- Job: draw heat from the underside of a vacuum pump's base into a water tube.
- Datum: the base's underside, z = 0, and the pump's axis. Angles run from the front, anticlockwise seen from above. The floor is at z = −17.
- The base touches only between radii 86.5 and 120. It has four M6 taps at radius 110, at 67.5° and every 90° from there.
- The stainless water tube, 6 mm outside, runs round at radius 92 in the plane z = −6. Both ends leave at the rear (180°), 19 mm either side of centre, and end 149 mm behind the axis.
- The pump's legs stand outside radius 133.
- Up to 600 W, with water at 5 to 25 °C. The base is at 70 °C when the water is shut off.
- 500 a year.

Heat has to cross from plate to tube without an air gap, so the plate is cast round the tube in A356. The stainless tube survives the pour. There is no joint in the water path inside the plate.

The plate is 12 mm thick, with the tube at mid-height and 3 mm of metal above and below it. That leaves 5 mm to the floor. The tube runs under the ring where the base touches, so the heat's way is short.

A radius of 123 covers the base and stays 10 mm off the legs. The edge is drafted by 2° both ways from the middle, where the mould parts and the tube lies.

Both faces are machined after casting; the upper one must lie flat on the base. Four 6.6 mm holes are counterbored 6.5 mm deep from below, so the M6 heads do not stand out. They clear the tube by more than 9 mm where it runs round.

CAD program (FreeCAD, mm):

```python
"""Cooling plate. Cast round its tube.

Here z = 0 is the middle of the tube, 6 below the base's underside; the front is at -y.
PLATE_Z and BASE_Z are heights above the floor.
"""

import FreeCAD as App
import Part
from FreeCAD import Vector
from math import asin, degrees, hypot, radians, sqrt, tan

CLEAR = {3: 3.4, 4: 4.5, 5: 5.5, 6: 6.6, 8: 9, 10: 11, 12: 13}
SINK = {5: (10, 5.5), 6: (11, 6.5)}  # counterbores: diameter, depth
X, Z = Vector(1, 0, 0), Vector(0, 0, 1)


def spaced(count, start=0):
    return [start + 360 * k / count for k in range(count)]


PLATE_Z = 5
BASE_Z = 17
PLATE_R = 123
CAST_DRAFT = 2
PLATE_SCREWS = (6, 110, spaced(4, 67.5))  # m, r, angles
TUBE_D, TUBE_BEND, TUBE_GRIP, TUBE_STUB = 6, 14, 12, 26
PLATE_PORTS = (180, 180)
PLATE_OFFSET = 19
PLATE_LANE = 92
PLATE_TUBE_Z = (PLATE_Z + BASE_Z) / 2


def polar(r, angles, z=0):
    """Points round the axis."""
    return [App.Rotation(Z, a).multVec(Vector(0, -r, z)) for a in angles]


def radial(a, r, z):
    """A place whose z points away from the axis and whose y points up."""
    return App.Placement(Vector(), App.Rotation(Z, a)) * App.Placement(Vector(0, -r, z), App.Rotation(X, 90))


def sunk_holes(screws, z, height):
    """Counterbored holes for a ring of screws, with their heads at the bottom."""
    m, r, angles = screws
    sink_d, sink_depth = SINK[m]
    holes = []
    for point in polar(r, angles, z):
        holes.append(Part.makeCylinder(CLEAR[m] / 2, height + 1, point))
        holes.append(Part.makeCylinder(sink_d / 2, sink_depth, point))
    return holes


def tube_route(ports, edge_r, lane, offset=0):
    """Steps of a water tube from its first port: (length,) or (angle to the left, radius)."""
    centre, aside = hypot(lane + TUBE_BEND, TUBE_GRIP), TUBE_BEND + offset
    lead = degrees(asin(TUBE_GRIP / centre) + asin(aside / centre))
    entry = [(edge_r + TUBE_STUB - sqrt(centre ** 2 - aside ** 2),), (90 - lead, TUBE_BEND), (TUBE_GRIP,)]
    return entry + [(ports[1] - ports[0] + 2 * lead - 360, lane)] + entry[::-1]


PLATE_START = radial(PLATE_PORTS[0], PLATE_R + TUBE_STUB, 0) * App.Placement(Vector(-PLATE_OFFSET, 0, 0), App.Rotation())
PLATE_STEPS = tube_route(PLATE_PORTS, PLATE_R, PLATE_LANE, offset=PLATE_OFFSET)


def make_tube(start, steps):
    """The straights and bends of the tube, with its bore filled."""
    at, heading = start.Base, start.Rotation.multVec(Vector(0, 0, -1))
    disc = Part.Face(Part.Wire(Part.makeCircle(TUBE_D / 2)))
    # the seam runs along the top of the tube, clear of the plate's parting line
    disc.Placement = start * App.Placement(Vector(), App.Rotation(Z, 90))
    pieces = []
    for step in steps:
        if len(step) == 1:
            run = heading * step[0]
            pieces.append(disc.extrude(run))
            disc = disc.translated(run)
            at = at + run
        else:
            angle, radius = step
            axis = Z if angle > 0 else Z * -1
            centre = at + axis.cross(heading) * radius
            pieces.append(disc.revolve(centre, axis, abs(angle)))
            disc = disc.rotated(centre, axis, abs(angle))
            turn = App.Rotation(axis, abs(angle))
            at = centre + turn.multVec(at - centre)
            heading = turn.multVec(heading)
    return pieces


def cast_slab(outer, height):
    """A plate as cast, drafted both ways from its middle."""
    half = height / 2
    rim = outer - half * tan(radians(CAST_DRAFT))
    profile = Part.makePolygon([
        Vector(0, 0, -half),
        Vector(rim, 0, -half),
        Vector(outer, 0, 0),
        Vector(rim, 0, half),
        Vector(0, 0, half),
        Vector(0, 0, -half),
    ])
    return Part.Face(profile).revolve(Vector(), Z, 360)


plate = cast_slab(PLATE_R, BASE_Z - PLATE_Z)
for piece in make_tube(PLATE_START, PLATE_STEPS):
    plate = plate.cut(piece)
for hole in sunk_holes(PLATE_SCREWS, PLATE_Z - PLATE_TUBE_Z, BASE_Z - PLATE_Z):
    plate = plate.cut(hole)

result = plate
Part.show(result)
```
